Supply terminal and fixed contact in one, for a rotary knife switch: 100 A, 5 kA for a second, 690 V. Six go into each switch, 300,000 a year.

Take the shaft axis as datum, Y downward, X outward. The part lies square to the shaft, centred on X 21. A pair of blades, each 10 mm wide, turns about the axis and grips it from both sides with 40 N in all. The blades are flat out to 30 mm radius, flared from there to 35, and stand 2.6 mm apart when open. At off they point along X, and 8 mm of air must remain. Closed, they lie at 45 degrees. The rotor is 29.6 mm across. The housing holds the part between Y 22.6 and 35.5 and must resist the torque of an M8 lug bolt, whose centre is at Y 54.

The current asks for copper, and a flat part at this volume for a blanking die. I use 3.04 mm ETP strip, 20 mm wide, tumbled and tinned so that the lug joint stays sound.

The contact end has a notch of two slanted edges. The outer one forms a horn. Its tip is about 34 mm from the axis, so the flared blade tips meet it first, and the slanted edge spreads them gradually. The horn also takes the arc, away from the area that carries current when closed. At off, the nearest corner keeps 10 mm from the blade's edge.

Two side notches from Y 27.5 to 32.5 leave a 13 mm neck. Ribs of the housing fit them and take the bolt's torque. The neck still has 13 × 3.04 = 39.5 mm², or 2.5 A/mm². The terminal ends at Y 64, 10 mm past the centre of an 8.4 mm hole.

CAD program (build123d, mm):

```python
"""Lower contact. X is measured outward from its centre line, which lies 21 from the shaft axis; Y runs down from that axis."""

from build123d import *

AXIS_Z = 64  # from the shaft to the tip of each terminal
SEAT = 0.15
STUD_AT = 26
SPIGOT_D = 9.6
CONTACT_T, TERMINAL_W, LUG_HOLE, LUG_EDGE, ROW = 3.04, 20, 8.4, 10, 21
SEAM = CONTACT_T / 2
NECK_W, NECK = 13, (27.5, 32.5)  # ribs of the floor lie in both notches and take the lug's torque
HORN_LOW = 14.2
HORN_ROOT = (23, 19.5)


def both_sides(half):
    """The corners (x, y, radius) of an outline, from those of its +X half."""
    return half + [(-x, y, r) for x, y, r in reversed(half)]


def outline(corners):
    with BuildSketch() as sketch:
        with BuildLine():
            FilletPolyline([c[:2] for c in corners], radius=[c[2] for c in corners], close=True)
        make_face()
    return sketch.sketch


TIP = (TERMINAL_W / 2, AXIS_Z, 1.5)
HORN = [(*HORN_ROOT, 2), (ROW + TERMINAL_W / 2, HORN_LOW, 1.5)]
COMMON_HOLES = [(LUG_HOLE, 0, AXIS_Z - LUG_EDGE), (SPIGOT_D + 2 * SEAT, 0, STUD_AT)]
LOWER_CORNERS = [(-TERMINAL_W / 2, HORN_LOW, 2), *((x - ROW, y, r) for x, y, r in HORN),
                 *both_sides([(TERMINAL_W / 2, NECK[0], 0.5), (NECK_W / 2, NECK[0], 0.6), (NECK_W / 2, NECK[1], 0.6), (TERMINAL_W / 2, NECK[1], 0.5), TIP])]
LOWER_HOLES = COMMON_HOLES[:1]
corners = LOWER_CORNERS
holes = LOWER_HOLES

with BuildPart() as contact:
    with BuildSketch():
        add(outline(corners))
        for d, x, y in holes:
            with Locations((x, y)):
                Circle(d / 2, mode=Mode.SUBTRACT)
    extrude(amount=SEAM, both=True)

result = contact.part
```
